A drone's rescue parachute waits in an upright tube, and a lid keeps the weather out until the canopy pushes it away. Depths are from the tube's mouth.

- Tube: 86 mm outside, 83 mm bore, with a lead-in to 84 mm over the top 1.8 mm.
- At the rear a notch, 5 mm wide and 15 mm deep, lets out a 4 mm cord. The cord lies at its bottom.
- The packed canopy fills the bore up to 10 mm below the mouth; within a 71 mm circle it may rise to 1 mm below.
- A spring drives the canopy with 190 N. The lid must come off at well under half of that, every time.
- It must stay on in flight and vibration, and come off by hand for inspection.
- Rain, dew, frost and sun.
- 100 a year; it is lost at each launch.

A latch could jam, so friction alone holds this lid. A 78 x 2.5 mm O-ring sits in a groove 4.5 mm below the mouth and is squeezed by 0.35 mm. Greased, I expect about 40 N to pull it off, against the spring's 190 N; that has to be tested, also in frost.

The ring sits on a plug 82.4 mm wide and 9 mm deep, which leaves 0.3 mm all round, so the lid can't bind if it is pushed off crooked. The plug is bored to 73 mm, which gives the canopy its room.

The closed crown is 88 mm wide and overhangs the tube by 1 mm to shed rain. The ring can't seal across the notch, so an eave hangs 9 mm down over it and leaves the cord free below. A tab, 12 mm down one side, gives a finger hold.

Since each launch loses one, it is a cheap print in ASA, built crown down, with support under the side where the crown steps back and in the ring's groove, whose flank overhangs by 1.85 mm and would sag, and with three perimeters for a tight wall.

CAD program (CadQuery, mm):

```python
"""Canister lid. Closed on top, and held by the friction of its O-ring: about 40 N against the spring's 190 N.

The tube's mouth lies at z = 453 (CAN_TOP), and the rear is +y.
"""

import cadquery as cq

PRINT_PLAY = 0.3  # on each side of the printed plug, in the tube
CAN_D = 86
CAN_BORE = 83
CAN_Z = 245
CAN_TOP = 453
LID_D, LID_T, LID_CROWN, LID_PLUG, LID_BORE = 88, 3, 8, 9, 73
RING_GROOVE = (2.15, 3.3)
RING_Z = CAN_TOP - 4.5


def block(x, y, z):
    """A box between the given limits."""
    return cq.Workplane("XY").box(x[1] - x[0], y[1] - y[0], z[1] - z[0], centered=False).translate((x[0], y[0], z[0]))


def turned(*points):
    """A solid of revolution about z from (radius, z) points."""
    return cq.Workplane("XZ").polyline(points).close().revolve(360, (0, 0, 0), (0, 1, 0))


plug, root, low, high = CAN_BORE / 2 - PRINT_PLAY, CAN_BORE / 2 - RING_GROOVE[0], RING_Z - RING_GROOVE[1] / 2, RING_Z + RING_GROOVE[1] / 2
lid = turned((LID_BORE / 2, CAN_TOP), (LID_BORE / 2, CAN_TOP - LID_PLUG), (plug - 0.8, CAN_TOP - LID_PLUG), (plug, CAN_TOP - LID_PLUG + 1.5),
             (plug, low), (root, low), (root, high), (plug, high), (plug, CAN_TOP),
             (LID_D / 2, CAN_TOP), (LID_D / 2, CAN_TOP + LID_CROWN - 1.5), (LID_D / 2 - 1.5, CAN_TOP + LID_CROWN), (0, CAN_TOP + LID_CROWN), (0, CAN_TOP))
step = (  # the crown steps down toward +x
    cq.Workplane("XZ")
    .polyline([(2, CAN_TOP + LID_CROWN + 1), (9, CAN_TOP + LID_T + 1), (LID_D, CAN_TOP + LID_T + 1), (LID_D, CAN_TOP + LID_CROWN + 1)])
    .close()
    .extrude(LID_D, both=True)
)
lid = lid.cut(step)
for x, y, drop in (((-LID_D, 0), (-20, 6), 12), ((-9, 9), (0, LID_D), LID_PLUG)):  # a finger tab down the tube's side; an eave over the cord's notch
    tab = turned((CAN_D / 2 + 0.3, CAN_TOP - drop), (LID_D / 2 + 1.2, CAN_TOP - drop), (LID_D / 2 + 1.2, CAN_TOP + LID_T), (CAN_D / 2 + 0.3, CAN_TOP + LID_T))
    lid = lid.union(tab.intersect(block(x, y, (CAN_Z, CAN_TOP + LID_T))))

result = lid
```
